A field robot's mast is made of two tubes in line. Two of this part join them. Heights count from the middle of the joint.

- Lower tube: 50 mm outside, 3 mm wall, ending at −2. Upper tube: 40 mm outside, 2 mm wall, starting at +2.
- M6 bolts cross both tubes at −32 and +32. Tightened to 6 N m, each pulls with about 5 kN.
- The same bolts clamp flat link plates against the joint's two sides, 62 mm apart.
- A branch may pull with 50 N in any direction, 1.62 m up the mast's line from the joint and 0.45 m beside it: up to 84 N m of bending, and 23 N m of twist.
- The tubes must not rattle or turn, and must come apart for transport.
- Stands in the rain all year; the lower tube drains through a 5 mm hole at the mast's foot.
- 20 pieces a year.

A closed sleeve needs clearance to slide on, and that clearance rattles. A half shell on each side grips without any. The shells are turned as one round piece from 6061, bored 50 mm below and 40 mm above, cross-drilled, then cut so that 2 mm stay open between the halves. Rain that runs in there leaves by the drain at the mast's foot. The halves never meet, so each bolt squeezes its tube with its whole pull.

Each grip is 58 mm long, with the bolt near its middle, at least 28 mm from either end. A shell lifts only beyond 5 kN × 28 mm = 140 N m, against 84. Friction at an assumed 0.2 holds about 40 N m of twist on the thinner tube, against 23.

A 4 mm web between the bores carries the upper tube's end. Its 32 mm opening leaves a seat under the whole wall. The outside is 62 mm, to meet the link plates.

The model, in CadQuery:

```python
"""Mast sleeve."""

import cadquery as cq

LOWER_MAST, UPPER_MAST = (50, 3, 975), (40, 2, 1110)  # diameter, wall, length
SLEEVE_D, SLEEVE_GRIP, SLEEVE_WEB = 62, 58, 4
SLEEVE_GAP = 2  # between its two halves
MAST_BOLT_GAP = 32  # from the middle of the sleeve's web to each cross bolt
CLEAR = {3: 3.4, 4: 4.5, 5: 5.5, 6: 6.6, 8: 9, 10: 11}  # ISO 273


def make_mast_sleeve():
    """One of two half shells. They never meet, so each cross bolt squeezes its tube between them with its whole pull, 5 kN at 6 N m."""
    low, high, web, end = LOWER_MAST[0], UPPER_MAST[0], SLEEVE_WEB / 2, SLEEVE_WEB / 2 + SLEEVE_GRIP
    corners = [(low, -end), (SLEEVE_D, -end), (SLEEVE_D, end), (high, end), (high, web), (32, web), (32, -web), (low, -web)]
    sleeve = (
        cq.Workplane("XZ")
        .polyline([(d / 2, z) for d, z in corners])
        .close()
        .revolve(360, (0, 0, 0), (0, 1, 0))
    )
    # the rims of both ends, then those of the web
    sleeve = sleeve.faces("<Z or >Z").edges().chamfer(0.8)
    sleeve = sleeve.edges("%CIRCLE").edges(cq.selectors.RadiusNthSelector(0)).chamfer(0.8)

    cross_holes = (
        cq.Workplane("YZ")
        .pushPoints([(0, -MAST_BOLT_GAP), (0, MAST_BOLT_GAP)])
        .circle(CLEAR[6] / 2)
        .extrude(SLEEVE_D / 2, both=True)
    )
    return (
        sleeve.cut(cross_holes)
        .copyWorkplane(cq.Workplane("YZ", origin=(SLEEVE_GAP / 2, 0, 0)))
        .split(keepTop=True)
    )


result = make_mast_sleeve()
```
